This is the magnetic core of a cage rotor for a two-pole spindle motor. We build 1,000 motors a year.

- Shaft: ground seat of 10.02 mm, 44 mm long. The core must drive it with 8.4 Ncm and stay tight at 80,000 rpm.
- End rings: one at each end, 3 mm thick, over the same seat but clear of it, with a bore of 10.4 mm. Only the core grips the shaft.
- Bars: sixteen round copper bars, 1.2 mm thick, on a 12.4 mm circle. They run through the core and are brazed into the rings.
- Stator: 15 mm bore, 38 mm long, fed at up to 1,333 Hz. The air gap should be as small as is safe.
- The field must cross to the stator and not close round the bars inside the core.

Between the end rings 38 mm of seat is left, which matches the stator. The core is stamped from 0.2 mm electrical steel and stacked, because at starting the iron sees the full supply frequency.

Bar holes are 1.25 mm, which gives the 1.2 mm bars room to slide in. A closed bridge of iron over each hole would let the field leak round the bar, so a slit opens every hole to the air gap. It is 0.4 mm wide, two sheet thicknesses, which a punch can stand, and the bar cannot escape through it.

The bore is 10.00 mm, a shrink fit of 0.02 mm. The thinnest iron under the holes is 0.575 mm and carries all that lies outside it: 7,650 x 8,378² x (0.00735³ - 0.005³) / 3 / 0.000575 = 85 MPa at 80,000 rpm. That would open the bore by only 0.004 mm, but the fit alone strains this iron by almost 0.2%, near its yield, so its hold is to be tested.

The outside is ground to 14.7 mm after brazing, for a 0.15 mm gap.

The model, in build123d:

```python
"""Rotor core."""

from build123d import *

FRONT_BORE = 10
CORE_L = 38
STATOR_ID = 15
AIR_GAP = 0.15
BARS = 16
BAR_HOLE = 1.25
BAR_CIRCLE = 12.4
BAR_SLIT = 0.4  # opens each bar's hole to the air gap, so that the field can't leak round the bar
ROTOR_D = STATOR_ID - 2 * AIR_GAP
stock = 0

with BuildPart() as core:
    with BuildSketch():
        Circle(ROTOR_D / 2 + stock)
        Circle(FRONT_BORE / 2 - stock, mode=Mode.SUBTRACT)
        with PolarLocations(BAR_CIRCLE / 2, BARS):
            Circle(BAR_HOLE / 2, mode=Mode.SUBTRACT)
            Rectangle(ROTOR_D - BAR_CIRCLE, BAR_SLIT, align=(Align.MIN, Align.CENTER), mode=Mode.SUBTRACT)
    extrude(amount=CORE_L)

result = core.part
```
